First rib of a removable outer wing panel; one serves each side. Datum: the leading edge on the chord line, x aft, z up.

Requirements:
- Section: four-digit aerofoil, chord 394 mm, 13% thick, 4% camber at 40%. The skins are 1 mm thick.
- Bonded carbon tubes pass through: 30 mm at x 125, z 17, and 12 mm at x 245, z 14. Tail loads twist the panel, so each tube pushes on this rib with up to 560 N.
- A locking tongue of 16 x 4 mm passes at x 75, z -3.8, its front edge tilted 1.8° down, and a connector of 26 x 10 mm at x 197, z 16.
- The panel rises outward by 1°, but tubes, tongue and connector lie level, so they pass 1° off square to the rib.
- Main spar at x 150: 4 mm web, with 12 x 1.5 mm caps above and below.
- The tail boom's socket is glued to the outboard face at x 114 to 142 and x 290 to 335, and its nose fairing at x 88 to 106.
- Tape lines the nose back to x 10.
- 200 a year.

Five things pass through this rib and two are glued to its face, so it has to be accurate and mostly solid. Laser-cut plywood gives that, with every opening true to the others.

I make it 6 mm thick. The small tube then presses with 560 / (12 x 6) = 7.8 MPa, which plywood bears. There are no lightening holes, since the socket's lugs need the face for glue.

The outline lies 1.12 mm inside the aerofoil, for skin and glue. It starts about 11 mm behind the leading edge, clear of the tape, and stops at 95% of the chord, where the section gets too thin.

The tube holes are 0.25 mm wider than the tubes. The 1° tilt takes 6 x tan 1° = 0.1 mm of that in height, which leaves 0.15 mm for epoxy there. A 4.3 mm slot from below laps the rib over the spar's web, and notches at top and bottom clear its caps.

The model, in build123d:

```python
"""Outer rib A, lying flat. x runs forward from the leading edge, so places aft are negative; y is the brief's z, and z = 0 is the middle of the thickness."""

import math
from typing import NamedTuple
from build123d import *

class Panel(NamedTuple):
    root: float  # chords
    tip: float
    sweep: float  # of the leading edge
    length: float
    thick: float  # shares of the chord
    camber: float
    hinge: float
    wall: float
    edge: float  # half the trailing edge's thickness, at the root


GLUE = 0.12
TAPE_REACH = 10
CENTRE = Panel(394, 394, 0, 496, 0.13, 0.04, 0.815, 1.2, 1.2)
OUTER = Panel(394, 273, 72, 1028, 0.13, 0.04, 0.815, 1, 1.06)
WING_Z, DIHEDRAL, JOINT_GAP = 492, 1, 0.8
TIP_PEGS = (0.3, 0.62)
TIP_PEG_D = 10
SPAR, SPAR_T, CAP_W, CAP_T, CAP_GAP = 0.38, 4, 12, 1.5, 0.22
HINGE_SPAR_AHEAD = 16
REAR_SPAR_T = 3
OUTER_RIBS = [(0, 6), (26, 4), (230, 3), (350, 6), (620, 3), (820, 3), (1025, 3)]
JOINERS = [(-125, 17, 30, 1.5, 340, 360), (-245, 14, 12, 1.5, 180, 240)]  # x, z, diameter, wall, length in the centre and the outer panel
TONGUE_X = -75
TONGUE_Y = 468
TONGUE_W = 16
TONGUE_T = 4
PAD_T = 6
PLUG_X = -197
PLUG_Z = 16
PLUG_W = 26
PLUG_H = 10


def facing(origin, z, x=None):
    return Plane(origin, x_dir=x, z_dir=z).location


def point(place, x=0, y=0, z=0):
    return (place * Pos(x, y, z)).position


def way(place, x=0, y=0, z=0):
    return point(place, x, y, z) - place.position


def solve(function, low, high):
    """Where a function passes zero between two values."""
    for _ in range(40):
        middle = (low + high) / 2
        low, high = (middle, high) if (function(middle) > 0) == (function(low) > 0) else (low, middle)
    return low


def spline(points, closed=False):
    return Edge.make_spline(points, periodic=closed, parameters=list(range(len(points) + closed)))


def joined(first, second):
    """The outline between two curves that run the same way."""
    ends = [Edge.make_line(first @ k, second @ k) for k in (0, 1) if (first @ k - second @ k).length > 1e-4]
    return Wire([first, *ends, second])


def plate(outline, thickness):
    """A flat piece, half its thickness each side of z = 0."""
    with BuildPart() as sheet:
        extrude(Pos(0, 0, -thickness / 2) * outline, amount=thickness, dir=(0, 0, 1))
    return sheet.part


WING = Pos(0, 0, WING_Z)
OUTER_AT = WING * Pos(0, CENTRE.length + JOINT_GAP, 0) * Rot(DIHEDRAL, 0, 0)


def chord(p, y):
    return p.root + (p.tip - p.root) * y / p.length


def foil_point(p, y, s, side, inset=0.0):
    def on_skin(u):
        t = u * u
        half = 5 * p.thick * (0.2969 * u - 0.126 * t - 0.3516 * t ** 2 + 0.2843 * t ** 3 - 0.1036 * t ** 4)  # NACA four-digit section
        mean = p.camber * (1 - ((t - 0.4) / (0.4 if t < 0.4 else 0.6)) ** 2)
        return Vector(-p.sweep * y / p.length - t * chord(p, y), y, (mean + side * (half + t * p.edge / p.root)) * chord(p, y))

    root = math.sqrt(s)
    run = (on_skin(root + 1e-5) - on_skin(root - 1e-5)).normalized()
    return on_skin(root) + Vector(-run.Z, 0, run.X) * (inset * side)


def foil_z(p, x, y, side, inset=0.0):
    return foil_point(p, y, solve(lambda s: foil_point(p, y, s, side, inset).X - x, 0, 1.05), side, inset).Z


def foil_points(p, y, side, inset=0.0, end=1.0):
    """From the leading edge to a square cut at the end."""
    x = foil_point(p, y, end, side).X
    return [*(foil_point(p, y, end * (k / 24) ** 2, side, inset) for k in range(24)), Vector(x, y, foil_z(p, x, y, side, inset))]


def foil(p, y, inset=0.0, end=1.0, moved=lambda q: q):
    return joined(*(spline([moved(q) for q in foil_points(p, y, side, inset, end)]) for side in (1, -1)))


def on_skin(p, x, y, side, inset=0.0):
    """Tangent to the skin, with z upward."""
    front, back = (Vector(x + d, y, foil_z(p, x + d, y, side, inset)) for d in (1, -1))
    run = (front - back).normalized()
    return facing((front + back) / 2, (-run.Z, 0, run.X), run)


def spar_x(p, y, s):
    """A spar on the hinge's share of the chord stands a little ahead of it."""
    return foil_point(p, y, s, 1).X + HINGE_SPAR_AHEAD * (s == p.hinge)


def spar_line(p, y, s, capped=False):
    """x, and the lower and upper edge of a spar's web."""
    x = spar_x(p, y, s)
    inset = p.wall + (CAP_GAP + CAP_T if capped else GLUE)
    half = 0 if capped else REAR_SPAR_T / 2
    return x, max(foil_z(p, x + d, y, -1, inset) for d in (-half, half)), min(foil_z(p, x + d, y, 1, inset) for d in (-half, half))


def seen_on_rib(place, y):
    """Where the y axis of a place in the panel passes a rib, and how far it is turned."""
    run, forward = way(place, y=1), way(place, x=1)
    at = place.position + run * ((y - place.position.Y) / run.Y)
    return Pos(at.X, at.Z) * Rot(0, 0, math.degrees(math.atan2(forward.Z, forward.X)))


def rib(p, y, thickness, end, bays, slots=(), rounds=(), windows=()):
    """bays: lightening holes; slots: the spars that it is lapped over; rounds, windows: what passes through."""
    inset, middle = p.wall + GLUE, y + thickness / 2
    with BuildSketch() as web:
        add(Face(foil(p, y + thickness, inset, end, lambda q: Vector(q.X, q.Z))))
        split(bisect_by=Plane.YZ.offset(foil_point(p, y + thickness, 0, 1).X - TAPE_REACH - 1.2), keep=Keep.BOTTOM)  # clears the tape
        for bay in bays:
            edges = [[foil_point(p, middle, s, side, inset) for side in (1, -1)] for s in bay]
            high = round(min((top - bottom).length for top, bottom in edges) - 12)
            front, back = (Vector((top + bottom).X / 2, (top + bottom).Z / 2) for top, bottom in edges)
            with Locations(Pos((front + back) / 2) * Rot(0, 0, math.degrees(math.atan2((front - back).Y, (front - back).X)))):
                SlotOverall((front - back).length, high, mode=Mode.SUBTRACT)
        for s, width, capped in slots:
            x, low, high = spar_line(p, middle, s, capped)
            with Locations((x, (low + high) / 2)):
                Rectangle(width + 0.3, 60, align=(Align.CENTER, Align.MAX), mode=Mode.SUBTRACT)
            if capped:
                with Locations((x, low + 0.1 - 5), (x, high - 0.1 + 5)):
                    Rectangle(CAP_W + 0.6, 10, mode=Mode.SUBTRACT)
        for place, diameter in rounds:
            with Locations(seen_on_rib(place, middle)):
                Circle(diameter / 2, mode=Mode.SUBTRACT)
        for place, wide, high in windows:
            with Locations(seen_on_rib(place, middle)):
                Rectangle(wide, high, mode=Mode.SUBTRACT)
    return plate(web.sketch, thickness)


def up_to_spar(p, y):
    return p.hinge - (HINGE_SPAR_AHEAD + REAR_SPAR_T / 2 + 0.06) / chord(p, y)


TONGUE_SCREW = on_skin(CENTRE, TONGUE_X, TONGUE_Y, -1)
UNDER_PAD = Pos(0, 0, CENTRE.wall + 0.08)
TONGUE_AT = TONGUE_SCREW * UNDER_PAD * Pos(0, 0, PAD_T + TONGUE_T / 2)
PLUG_AT = Pos(PLUG_X, CENTRE.length, PLUG_Z)
AILERON_ROOT = sum(OUTER_RIBS[2])
FROM_CENTRE = OUTER_AT.inverse() * WING


def tip_peg(s):
    return (foil_point(OUTER, OUTER.length, s, 1) + foil_point(OUTER, OUTER.length, s, -1)) / 2


k = 0

y, thickness = OUTER_RIBS[k]
rounds = [(FROM_CENTRE * Pos(x, 0, z), d + 0.25) for x, z, d, _, _, length in JOINERS if y < length]
windows = [(FROM_CENTRE * TONGUE_AT, TONGUE_W + 0.3, TONGUE_T + 0.25), (FROM_CENTRE * PLUG_AT, PLUG_W + 0.2, PLUG_H + 0.3)] * (k < 2)
bays = [[], [], [(0.08, 0.22), (0.43, 0.58), (0.66, 0.75)], [(0.07, 0.18), (0.47, 0.68)]][k] if k < 4 else [(0.1, 0.33), (0.44, 0.68)]
if y + thickness == OUTER.length:
    bays, rounds = [(0.1, 0.25), (0.44, 0.57)], [(Pos(tip_peg(s)), TIP_PEG_D + 0.4) for s in TIP_PEGS]
end = 0.95 if y < AILERON_ROOT else up_to_spar(OUTER, y + thickness)

result = rib(OUTER, y, thickness, end, bays, [(SPAR, SPAR_T, True)], rounds, windows)
```
